This is the upper plate of a spraying drone's body; it ties four arms together and carries the electronics. Datum: the craft's centre, nose toward -y, arms at 45° to the axes.

Each arm has two clamps under the plate, at radii 96 and 148, each with M3 threads 14 either side of the arm's line. At radius 96 a 4 mm dowel with a 0.4 chamfer stands 2 proud. At full thrust it loads the plate with 1,650 N along the arm.

On top lie three units: 48 x 72 at the centre, 34 x 54 at y = -88 and 40 x 56 at y = 88. Leads rise between them, at x = ±95, and at the nose. Fingers must reach a plug under the plate on each arm's line, radius 56 to 73. The canopy leaves a half width of 129, a half length of 169 and 160 to the cut corners. We need 300 a year.

The dowels settle the material. Each bears on 1.6 mm of plate below its chamfer: 1,650 / (4 x 1.6) = 258 MPa. Soft 5052 sheet yields near 195 MPa, so I use 2 mm 7075-T6, which yields at about 500.

A flat piece full of openings suits the laser. The four dowel holes are then reamed to 4.03; the sixteen screw holes stay at 3.4, so the dowels alone locate the arms lengthwise.

The outline is an octagon of 252 x 312, with its cut corners 156 from the centre. It clears the canopy by at least 3. Over each plug is a 38 x 40 window for two fingers. It ends at radius 84, which leaves 10 mm of metal before the dowel hole. Two 30 x 22 windows pass leads between the units, two of 28 x 44 serve the sides, and a 60 wide notch opens at the nose. Another window, 80 x 28, lies at the tail.

The part in CadQuery (millimetres):

```python
"""Deck plate."""

import math
import cadquery as cq

ARM_ANGLES = (225, 315, 45, 135)
CLEAR = {3: 3.4, 4: 4.5, 5: 5.5}
CLAMP_R = (96, 148)
PLATE_BOLT = 14
DOWEL_SEAT = 4.03
DECK_T = 2
DECK_PLAN = (126, 156, 156)
DECK_WINDOWS = ((-99, 0, 28, 44), (99, 0, 28, 44), (0, -144, 60, 48), (0, 134, 80, 28), (0, -48, 30, 22), (0, 48, 30, 22))  # x, y, width, length
PLUG_WINDOW = (65, 38, 40)  # over each pod's plug, for two fingers: radius, length, width


def sin(a):
    return math.sin(math.radians(a))


def cos(a):
    return math.cos(math.radians(a))


def mirrored(half):
    """A symmetric outline from its right half."""
    return [*half, *((-x, y) for x, y in reversed(half))]


def octagon(half_w, half_l, corner, inset=0.0):
    w, l, c = half_w - inset, half_l - inset, (corner - inset) * math.sqrt(2)
    return mirrored([(c - l, -l), (w, w - c), (w, c - w), (c - l, l)])


def on_circle(radius, angles=(45, 135, 225, 315)):
    return [(radius * cos(a), radius * sin(a)) for a in angles]


def window(width, length):
    return cq.Workplane("XY").rect(width, length).extrude(DECK_T).edges("|Z").fillet(10)


CLAMP_HOLES = [(r * cos(a) - t * sin(a), r * sin(a) + t * cos(a)) for a in ARM_ANGLES for r in CLAMP_R for t in (-PLATE_BOLT, PLATE_BOLT)]
DOWEL_SPOTS = on_circle(CLAMP_R[0])

plate = (
    cq.Workplane("XY")
    .polyline(octagon(*DECK_PLAN))
    .close()
    .extrude(DECK_T)
    .edges("|Z")
    .fillet(8)
)
plate = plate.cut(cq.Workplane("XY").pushPoints(CLAMP_HOLES).circle(CLEAR[3] / 2).extrude(DECK_T))
plate = plate.cut(cq.Workplane("XY").pushPoints(DOWEL_SPOTS).circle(DOWEL_SEAT / 2).extrude(DECK_T))

for x, y, w, l in DECK_WINDOWS:
    plate = plate.cut(window(w, l).translate((x, y, 0)))

plug_window = window(*PLUG_WINDOW[1:]).translate((PLUG_WINDOW[0], 0, 0))
for a in ARM_ANGLES:
    plate = plate.cut(plug_window.rotate((0, 0, 0), (0, 0, 1), a))

result = plate
```
